- Job: close the core openings in the end faces of a vacuum pump's hollow iron rotors.
- Seat: a 48 mm bore, 9 mm deep from the rotor's end face. It ends on a ledge round a 44 mm opening into the hollow.
- The rotor's end faces are as close as 0.3 mm to a fixed plate when cold, and closer when hot, so nothing may stand proud of it.
- The seat's axis lies 73 mm from the shaft's axis. The rotor turns at 2,930 rpm.
- The chamber is pumped from 1 bar to below 0.01 mbar again and again. The hollow must neither push on the closure nor feed trapped air into the vacuum for hours.
- 5 to 135 °C, dry gas, no oil.
- 3,200 a year.

The closure has to stay put in a spinning rotor without sealing the hollow. A plain disc turned from C45 bar does it: 48.07 mm across, so it presses 0.07 mm tight into the 48 mm seat. It is 8 mm thick and rests on the ledge, which leaves its face 1 mm below the rotor's.

At 2,930 rpm the disc, about 0.11 kg at 73 mm radius, pulls outward with 0.11 × 0.073 × 307² ≈ 760 N. That load is sideways, against the wall of the seat, so it doesn't work the plug out.

A 5 mm hole through the middle lets the hollow empty with the chamber. Without it, one bar of trapped air would push on the disc with up to 180 N at every pump-down and seep past the fit. Chamfers of 0.5 mm on the edges lead the plug in.

The model, in build123d:

```python
"""Core plug."""

from functools import cache
from build123d import *

LEAD_IN = 1
PLUG_PRESS = 0.07
CORE_PLUG_D = 48
CORE_PLUG_T = 8
CORE_VENT = 5
BASE = (Align.CENTER, Align.CENTER, Align.MIN)


@cache
def make_core_plug():
    with BuildPart() as plug:
        Cylinder((CORE_PLUG_D + PLUG_PRESS) / 2, CORE_PLUG_T, align=BASE)
        chamfer(plug.edges().filter_by(GeomType.CIRCLE), LEAD_IN / 2)
        # the hollow lobe is pumped down with the chamber: no shut-in air presses on the plug or seeps past it
        Hole(CORE_VENT / 2)
    return plug.part


result = make_core_plug()
```
